Over each cargo hold of a delivery vehicle stand two hoops of 25 × 25 × 2 mm aluminium tube, bolted to the deck at their feet. Please design the members that join their crowns; there are two to a hold, 800 a year in all.

The hoops' facing sides are 600 mm apart. The crowns' centreline runs 563 mm above the feet. The members sit 60 and 280 mm left of the vehicle's centreline, because the door's hinges need the right half. The hold's plastic liner ends 17 mm below the crowns' centreline and must not be touched.

In a 0.8 g stop, 75 kg of cargo pushes one end wall with 590 N. With the sensor tower's share, allow 1 kN fore and aft at crown height for each pair of hoops. Rain is kept out, damp is not.

Without a tie, the loaded hoop would have to stand against the cargo alone. With its crown joined to the next hoop, four legs share the push and the joints work as a frame.

1 kN × 563 mm / 2 is 282 N m at crown level. Spread over the four rail ends of a hold, that is 70 N m each. With its rounded corners, a 25 × 25 × 2 mm tube has a section modulus of 1,230 mm³, so it sees 57 MPa, low enough for 6063-T6 that has been softened by welding.

The same section as the hoops gives flush faces to weld on, and one tube to stock. It reaches 12.5 mm below the crowns' centreline and so clears the liner by 4.5 mm. Each rail is sawn square to 600 mm and has no holes.

The model, in FreeCAD:

```python
"""Cage rail."""

import FreeCAD as App
import Part
from FreeCAD import Vector

CAGE = 25
HOLD = 600

length = HOLD
width = CAGE
height = CAGE
wall = 2


def centred(width, height, radius):
    """A bar along x, centred on the origin, with its long edges rounded."""
    bar = Part.makeBox(length, width, height, Vector(-length / 2, -width / 2, -height / 2))
    return bar.makeFillet(radius, [e for e in bar.Edges if abs(e.Length - length) < 1e-6])


result = centred(width, height, wall + 1).cut(centred(width - 2 * wall, height - 2 * wall, 1))
Part.show(result)
```
